- Upper half of the grip that holds an arm tube in a drone's fold hinge.
- Datum: the tube's axis at the cap's middle; x along the tube, z up.
- Tube: 40 mm outside.
- Hinge body below: flat flanges 62 mm wide, their tops at z = -0.5, with M4 threads at (±7, ±27).
- The hinge's closed ring begins at x = -14.25 and is 47 mm across; the body ends at x = 13.75.
- A thumb lever dips to z = 25 over the 3 mm nearest the ring.
- Rotor lift levers the tube up against the cap with about 7.4 kN.
- Weather and vibration; the tube must come out for repair.
- 720 a year, two on each arm.

With 7.4 kN trying to lift it, the cap needs four screws: 1.85 kN each, or 210 MPa in an M4. The same force bends the flanges. With 5.25 mm from the screw to the wall's middle, 3,700 N x 5.25 / 139 mm³ = 140 MPa, so I choose 7075 for its margin.

The arch is 47 mm outside, level with the ring beside it, which gives a 3.5 mm wall and stays under the lever. The flanges are 5.5 mm thick. They stop 0.5 mm above the axis, so 1 mm stays open to the hinge body and the screws pinch the tube instead of closing the joint. At 27.5 mm long the cap clears the ring by 0.5 mm.

The section is the same from end to end, so it is milled as a profile on end. A second set-up from above cuts flat seats for the screw heads into the fillets, and the 4.5 mm holes.

The model, in OpenSCAD:

```openscad
// Hinge cap.

$fn = 192;

TUBE_D = 40;
SPLIT = 0.5;  // each half of a clamp stops this short of the tube's axis
CLEAR_M4 = 4.5;  // ISO 273 medium
SLEEVE_D = 47;
FLANGE_W = 62;
CAP_L = 27.5;
CAP_T = 6;
CAP_FILLET = 4.2;
CAP_SPOT = 8;
CAP_SCREWS = [for (x = [-7, 7], y = [-27, 27]) [x, y]];
eps = 0.01;

// fills the corner between the sleeve and the top of the flange
module corner_fillet() {
    z = CAP_T + CAP_FILLET;
    y = sqrt(pow(SLEEVE_D / 2 + CAP_FILLET, 2) - pow(z, 2));
    difference() {
        polygon([[0, 0], [y, 0], [y, z]]);
        translate([y, z]) circle(CAP_FILLET);
    }
}

module section() {
    intersection() {
        difference() {
            union() {
                circle(d = SLEEVE_D);
                square([FLANGE_W, 2 * CAP_T], center = true);
                corner_fillet();
                mirror([1, 0]) corner_fillet();
            }
            circle(d = TUBE_D);
        }
        translate([-FLANGE_W / 2 - 1, SPLIT]) square([FLANGE_W + 2, SLEEVE_D]);
    }
}

module screw_seat() {
    linear_extrude(SLEEVE_D / 2)
        hull()
            for (y = [0, CAP_SPOT])
                translate([0, y]) circle(d = CAP_SPOT);
}

difference() {
    rotate([90, 0, 90])
        linear_extrude(CAP_L, center = true) section();

    for (p = CAP_SCREWS) {
        // seats for the screw heads
        translate([p.x, p.y, CAP_T])
            mirror([0, p.y < 0 ? 1 : 0, 0]) screw_seat();
        translate([p.x, p.y, SPLIT - eps])
            cylinder(h = SLEEVE_D / 2, d = CLEAR_M4);
    }
}
```
